Two separate vacuum circuits pass through each equipment box of a lifter, and each must be split there among three cups. We want one block for both, and they must never connect.

For each circuit it takes one 8 mm tube in, two 8 mm tubes out, and one 12 mm hose. The tubes use G1/8 fittings, the hose a G1/4 fitting, each with 6 mm of thread. The two hoses leave straight through the box's side wall, 20 mm above the floor and 42 mm apart. The tubes can come from above or from either end.

The block stands on the floor, in a gap 42.5 mm wide between the side wall and a sensor block. Two M4 studs in the floor, 12 mm apart along the block, hold it down. The hose fittings, 20 mm long, must reach through the wall from the block's face, 14.5 mm inside it. Vacuum goes to -75 kPa. 200 a year.

The main risk is a leak between the circuits, so I keep solid metal between them. The block is sawn from 25 x 40 mm 6061 bar, milled to 24 x 34 x 130 mm, then drilled and tapped. A casting would need a tool and the same threads.

Each circuit has one 8.8 mm gallery, drilled from its own end of the block and stopped 21 mm short of the middle. The drilling's mouth is tapped G1/8 and serves as a port, so there are no plugs to leak. Two more G1/8 ports come down from the top, 24 mm apart so that the fittings clear each other.

The hose ports enter from the side, 20 mm above the floor and 21 mm either side of the middle, and meet the galleries' inner ends.

That leaves nearly 29 mm of metal between the circuits. Two 4.5 mm fixing holes go through it, with nearly 7 mm of wall to each hose port. The 24 mm width leaves room beside the sensor block.

The part in OpenSCAD (millimetres):

```openscad
// Manifold. Two separate galleries, one for each circuit, each with an inlet and three outlets.

$fn = 96;

G18 = 9.728;
G14 = 13.157;
INNER_HOSE_Y = -42;
OUTLET_H = 20;
MANIFOLD_SIZE = [24, 130, 34];
MANIFOLD_SPUR = 45;
MANIFOLD_PORTS = [MANIFOLD_SPUR, -INNER_HOSE_Y / 2, INNER_HOSE_Y / 2, -MANIFOLD_SPUR];
GALLERY_D = 8.8;
HOSE_PORT_D = 11.8;
PORT_THREAD_L = 7.5;
HOLES = [[0, 6], [0, -6]];  // fixing holes about its own middle
SIDES = [1, -1];
eps = 0.01;

w = MANIFOLD_SIZE[0];
length = MANIFOLD_SIZE[1];
h = MANIFOLD_SIZE[2];

// bore down from a face at z = 0
module bore(d, depth) {
    translate([0, 0, -depth])
        cylinder(d = d, h = depth + eps);
}

module manifold() {
    difference() {
        translate([-w / 2, -length / 2, 0])
            cube(MANIFOLD_SIZE);

        for (s = SIDES) {
            end = s * length / 2;
            port = s * MANIFOLD_PORTS[1];

            translate([0, end, OUTLET_H]) rotate([-s * 90, 0, 0]) {
                bore(GALLERY_D, length / 2 - MANIFOLD_PORTS[1]);
                bore(G18, PORT_THREAD_L);
            }
            translate([w / 2, port, OUTLET_H]) rotate([0, 90, 0]) {
                bore(HOSE_PORT_D, w / 2 + HOSE_PORT_D / 2);
                bore(G14, PORT_THREAD_L);
            }
        }

        for (y = MANIFOLD_PORTS)
            translate([0, y, h]) {
                bore(GALLERY_D, h - OUTLET_H - 1);
                bore(G18, PORT_THREAD_L);
            }

        for (p = HOLES)
            translate([p[0], p[1], h])
                bore(4.5, h + eps);
    }
}

manifold();
```
